- Guards the front left corner of a drawer trolley, so that the steel post can't mark a car, and gives the trolley's lock a seat.
- Datum: the post's outer corner; heights from the floor.
- The post's front face is 41.4 mm wide, and the drawer opening begins at its edge. Its side face is 66 mm deep.
- Post bottom at 150 mm; the worktop's lower edge at 852 mm overhangs the front face by 8 mm.
- Screws of 3.5 mm come through upright slots of 7 × 4.2 mm in the post's side from inside, 40 mm back, at heights 284, 526 and 768 mm, and reach 8.5 mm beyond it.
- Lock: 19 mm barrel, 20 mm long, head 23 mm across, 32 mm back at height 828 mm. A 3 mm nut clamps it behind the post's 1 mm wall.
- Knocks, oil, 5 to 35 °C.
- 3,000 a year.

Polypropylene gives under a knock, shrugs off oil and moulds well, so the guard is one injection moulding with walls of about 3 mm. It is an L in plan, drawn from the mould sideways, in line with the screws. The front leg's outer face lies along that draw, with no draft and with arcs that would lock in it, so a slide that pulls forwards must form that face.

The side leg stands 11 mm proud. Behind its wall are 8 mm of air, so it can flex before it meets steel. Three 8 mm bosses with 2.8 mm pilot holes, 9.1 mm deep, take the screws without breaking through. From 5 to 35 °C the guard grows about 2.3 mm more than the steel between the lock and the lowest screw; the post's slots leave 3.5 mm for it. The front leg stands only 4 mm proud, under the worktop's overhang, and ends 4.4 mm short of the drawer opening.

The lock's nut would crush a hollow wall, so a 25 mm boss fills the gap to the post round a 19.2 mm hole that widens inward for release. With the post's wall and the nut, the stack is 15 mm, within the 20 mm barrel.

Arcs and lines 0.8 mm deep decorate the outside. They stop below the lock, so its head sits on a flat face.

The part in CadQuery (millimetres):

```python
"""Lock bumper. About the outer corner of its post; it stands off the side on screw bosses."""

import cadquery as cq

BODY_Y = 226
BASE_Z = 150
POST_D = 66
BUMPER_SIDE, BUMPER_FRONT, BUMPER_W, BUMPER_R, WALL = 11, 4, 37, 6, 3  # the front leg ends short of the drawer opening
RELIEF, RELIEF_Z, RELIEF_PITCH, RELIEFS, SCALLOP_H, SCALLOP_W = 0.8, 170, 121, 5, 98, (28, 38)
BOSS_Y = 40
BOSS_Z = (284, 526, 768)
BOSS_D = 8
TOP_Z = 852
LOCK_Y = -194
LOCK_Z = 828
LOCK_D = 19

x, y, top = -BUMPER_SIDE, -BUMPER_FRONT, TOP_Z - 0.5
lines = [RELIEF_Z + k * RELIEF_PITCH for k in range(RELIEFS + 1)]
lock_at = (BODY_Y + LOCK_Y, LOCK_Z)

bumper = (
    cq.Workplane("XY", origin=(0, 0, BASE_Z))
    .polyline([(x, y), (BUMPER_W, y), (BUMPER_W, y + WALL - 0.3), (x + WALL, y + WALL + 0.3),
               (x + WALL, POST_D - WALL - 0.5), (0, POST_D - WALL + 0.5), (0, POST_D), (x, POST_D - 0.5)])
    .close()
    .extrude(top - BASE_Z)
)
for corner, r in (((x, y), BUMPER_R), ((x + WALL, y + WALL), BUMPER_R - WALL), ((x, POST_D), WALL)):
    nearest = cq.selectors.NearestToPointSelector((*corner, (BASE_Z + top) / 2))
    bumper = bumper.edges("|Z").edges(nearest).fillet(r)

faces = (("XZ", (BUMPER_W, y, 0), -RELIEF, "|Y"), ("YZ", (x, POST_D, 0), RELIEF, "|X"))
for (plane, origin, deep, corners), wide in zip(faces, SCALLOP_W):
    scallop = (
        cq.Workplane(plane, origin=origin)
        .rect(2 * wide, SCALLOP_H)
        .extrude(deep)
        .edges(corners)
        .fillet(wide - 1)
    )
    for z in lines[:-1]:
        bumper = bumper.cut(scallop.translate((0, 0, z + RELIEF_PITCH / 2)))

# lines that run round the corner
bend = BUMPER_R - RELIEF
groove = (
    cq.Workplane("XY")
    .moveTo(0.6 * BUMPER_W, y - RELIEF)
    .lineTo(0.6 * BUMPER_W, y + RELIEF)
    .lineTo(x + RELIEF + bend, y + RELIEF)
    .tangentArcPoint((-bend, bend))
    .lineTo(x + RELIEF, POST_D)
    .lineTo(x - RELIEF, POST_D)
    .lineTo(x - RELIEF, y - RELIEF)
    .close()
    .extrude(1, both=True)
)
for z in lines:
    bumper = bumper.cut(groove.translate((0, 0, z)))

inside = cq.Workplane("YZ", origin=(x + WALL, 0, 0))
bosses = (
    inside.pushPoints([(BOSS_Y, z) for z in BOSS_Z])
    .circle(BOSS_D / 2)
    .extrude(BUMPER_SIDE - WALL, taper=1)
)
lock_boss = (
    cq.Workplane("YZ", origin=(x + WALL, 0, 0))
    .center(*lock_at)
    .circle(LOCK_D / 2 + WALL)
    .extrude(BUMPER_SIDE - WALL, taper=1)
)
bumper = bumper.union(bosses).union(lock_boss)

screws = (
    cq.Workplane("YZ")
    .pushPoints([(BOSS_Y, z) for z in BOSS_Z])
    .circle(1.4)
    .extrude(-9.1)
)
lock_hole = cq.Solid.makeCone(
    LOCK_D / 2 + 0.1, LOCK_D / 2 + 0.3, BUMPER_SIDE, cq.Vector(x, *lock_at), cq.Vector(1, 0, 0)
)
bumper = bumper.cut(screws).cut(cq.Workplane(obj=lock_hole))

result = bumper
```
